One upright column guides the lift of a clean-room machine over a stroke of 350 mm, about 25,000 times in ten years. It runs in two ball bushes of 40 mm bore, 80 long with their middles 152 mm apart, and through a spring-applied lock that grips it with 1400 N; a yoke below and a head above each receive an end in a recess of 40.05 mm, 2 deep, the floors of these recesses are 922 mm apart, and the column is put in from above, through bushes and lock into the yoke. The lid hangs 304 mm to one side and loads the column with 73 Nm, or 83 Nm together with the cylinder's offset pull, while the upper end stands up to 432 mm above the upper bush's middle; 40 columns are made a year.

Balls run on this surface and a lock bites on it, so it has to be hard, round and smooth. Hardened, hard-chromed shaft is sold that way to h6, and only needs to be cut to 922 mm, chamfered 0.8 and tapped.

Bending is mild: 83,000 / 6283 mm³ = 13 MPa. Stiffness matters more. With the lift up, 73 Nm over 432 mm tilts the top by 0.0012 rad, which lowers the lid's middle by 0.0012 × 304 = 0.4 mm. A 30 mm shaft would let it drop three times as far.

Both ends are joined from within, by three M8 threads on a 23 mm circle, 24 deep. That leaves 4.5 mm of steel between thread and surface, so the tap cuts the softer core and not the hard skin. Nothing stands out beyond the diameter, and the column can be passed through its bushes from above.

The part in OpenSCAD (millimetres):

```openscad
// Column.

$fn = 96;

FRAME_TOP = 1062;
PLATE = 8;
PLATE_Z = FRAME_TOP + PLATE;
FLANGE_T = 25;
SEAL_Z = PLATE_Z + FLANGE_T;
LIFT = 350;
LID_T = 15;
LID_Z = SEAL_Z + LIFT;
COLUMN_D = 40;
PAD_T = 3;
ARM_SPACER = 29;
ARM_Z = LID_Z + LID_T + PAD_T + ARM_SPACER;
HEAD_T = 10;
COLUMN_PCD = 23;
PILOT = 2;
SHAFT_TAPPED = 24;
SHAFT_CHAMFER = 0.8;
CYLINDER_STROKE = 355;
CYLINDER_L = 106 + CYLINDER_STROKE;
ROD_OUT = 37;
YOKE_Z = FRAME_TOP - CYLINDER_L - ROD_OUT;

length = ARM_Z - HEAD_T - YOKE_Z + 2 * PILOT;
eps = 0.01;

module bolt_circle(d, count, start = 0) {
    for (k = [0 : count - 1])
        rotate([0, 0, start + 360 * k / count])
            translate([d / 2, 0, 0])
                children();
}

module rod(d, low, high) {
    translate([0, 0, low])
        cylinder(d = d, h = high - low);
}

module chamfered_rod(d, low, high, c) {
    r = d / 2;
    rotate_extrude()
        polygon([
            [0, low], [r - c, low], [r, low + c],
            [r, high - c], [r - c, high], [0, high]
        ]);
}

module column() {
    difference() {
        chamfered_rod(COLUMN_D, 0, length, SHAFT_CHAMFER);
        bolt_circle(COLUMN_PCD, 3) {
            rod(8, -eps, SHAFT_TAPPED);
            rod(8, length - SHAFT_TAPPED, length + eps);
        }
    }
}

column();
```
